- Closes the front of a small box-shaped robot head and keeps its two sides parallel. A servo turns one side; the other only follows.
- Measure from the tilt axis, x toward the claw.
- The sides' inner faces are 37 mm apart, and each side is 3 mm thick. Their slots for this plate are 7.9 x 2.9 mm, centred at x = 25 and x = 43, in a plane 12 mm in front of the axis.
- The boom's end lies between the sides. It is 20 mm deep, ends in a full round of 10 mm radius, reaches 14 mm past the axis, and the head tilts from 70 degrees above the boom's line to 110 below it.
- Inside the head, a servo's back comes to 7.9 mm in front of the axis.
- Torque to pass across: 0.15 N m at most.
- One per product, 1,000 a year.

A flat 3 mm MDF plate does this, cut by laser like any tabbed sheet. Between the sides it is 37 mm wide, and two 8 mm tabs a side bring it to 43, flush with their outer faces. Even if this plate alone passed the torque across, the tabs, 18 mm apart, would see 150 / 18 = 8 N.

It runs from x = 14 to x = 54. The end near the boom is the one to check: its inner corner swings 17.5 mm from the axis, and the boom's end reaches 14, so 3.5 mm stays free where they pass. At both ends of the tilt, the corner is 6.7 mm off the boom's edge. The inner face, 10.5 mm in front of the axis, clears the servo's back by 2.6 mm. Chamfers of 0.5 mm start the tabs in their tighter slots.

The part in CadQuery (millimetres):

```python
"""Head front plate: x from the tilt axis, y from midway between the sides, z forward from the plate's inner face, which lies 10.5 in front of the axis."""

import cadquery as cq

SHEET = 3
TAB_LEAD = 0.5  # chamfer that starts a tab in its slot
FORK_GAP = 37  # between the head's sides
FORK_OUT = FORK_GAP / 2 + SHEET
HEAD_L = 54
HEAD_TAB = 8
HEAD_TAB_X = (25, 43)
FRONT_FROM = 14


def tabs(width, height):
    """A strip whose ends are tabs, with a lead-in at each corner."""
    return cq.Workplane("XY").rect(width, height).extrude(SHEET).edges("|Z").chamfer(TAB_LEAD)


def head_panel(start, end):
    """A plate between the head's sides, with two tabs for each."""
    panel = cq.Workplane("XY").center((start + end) / 2, 0).rect(end - start, FORK_GAP).extrude(SHEET)
    for x in HEAD_TAB_X:
        panel = panel.union(tabs(HEAD_TAB, 2 * FORK_OUT).translate((x, 0, 0)))
    return panel


result = head_panel(FRONT_FROM, HEAD_L)
```
